This part lets rinse water and dissolved sugar out of a stainless basin, 300 of which we build a year.

Heights are from the basin floor's upper face, downward. The floor is 0.8 mm thick with a 12 mm hole. Below it waits a funnel with a silicone cuff, whose 11.5 mm lip seals between 8.3 and 11.8 mm down. Above the lip the cuff has a tapered mouth, 17.5 mm across at 4.3 mm down. The basin is lowered in from above, so the part must enter this lip blind. The funnel's cone closes in to 9.6 mm across at 23.5 mm down.

All passages after the funnel are at least 9.5 mm wide. A blockage must happen here, where the water backs up to a level switch in the basin, and not in the hose. The flow is up to 80 ml/min of warm syrupy water. Nothing may stand above the floor.

A plain tube does the whole job but for its lower edge, so it is sawn from stainless tube, chamfered at that edge and welded into the basin's hole. I choose 304 to match the basin; it resists syrup and takes the same non-stick coat after welding.

The outside is 12 mm. It fills the hole and stretches the 11.5 mm lip by half a millimetre, which makes the seal.

The bore decides where a lump sticks. With a 1.5 mm wall it is 9 mm, smaller than the 9.5 mm of the narrowest passage behind it. Whatever gets through here gets through the rest, and 80 ml/min is a trickle for it.

The tube is 15 mm long and starts flush with the floor's upper face, so no puddle stays behind a rim. Its end passes the lip by 3.2 mm and stays 8.5 mm above the funnel's throat.

The cuff's mouth guides the lower end in, but the sharp edge of a square cut is half a millimetre wider than the lip and can cut the silicone, and a cut lip leaks. So this end has a 0.5 mm chamfer outside, which brings it to 11 mm, half a millimetre less than the lip, and both ends are deburred. The full 12 mm still passes the lip by 2.7 mm, which covers some error in height.

The part in FreeCAD (millimetres):

```python
"""Drain spigot, drawn upside down: z = 0 is the basin floor's upper face, and +z points down."""

import FreeCAD as App
import Part
from FreeCAD import Vector

BASIN_TUBE = 12
DRAIN_WALL = 1.5
DRAIN_L = 15
DRAIN_LEAD = 0.5  # chamfer that leads the lower end into the cuff's 11.5 mm lip; both ends are deburred


def disc(d, z0, z1):
    return Part.makeCylinder(d / 2, z1 - z0, Vector(0, 0, z0))


d = BASIN_TUBE
wall = DRAIN_WALL
length = DRAIN_L

tube = disc(d, 0, length)
end_edges = [e for e in tube.Edges if e.BoundBox.ZMin > length - 0.01]
tube = tube.makeChamfer(DRAIN_LEAD, end_edges)  # before the bore is cut, so only the outside edge is there
tube = tube.cut(disc(d - 2 * wall, 0, length))

result = tube
Part.show(result)
```
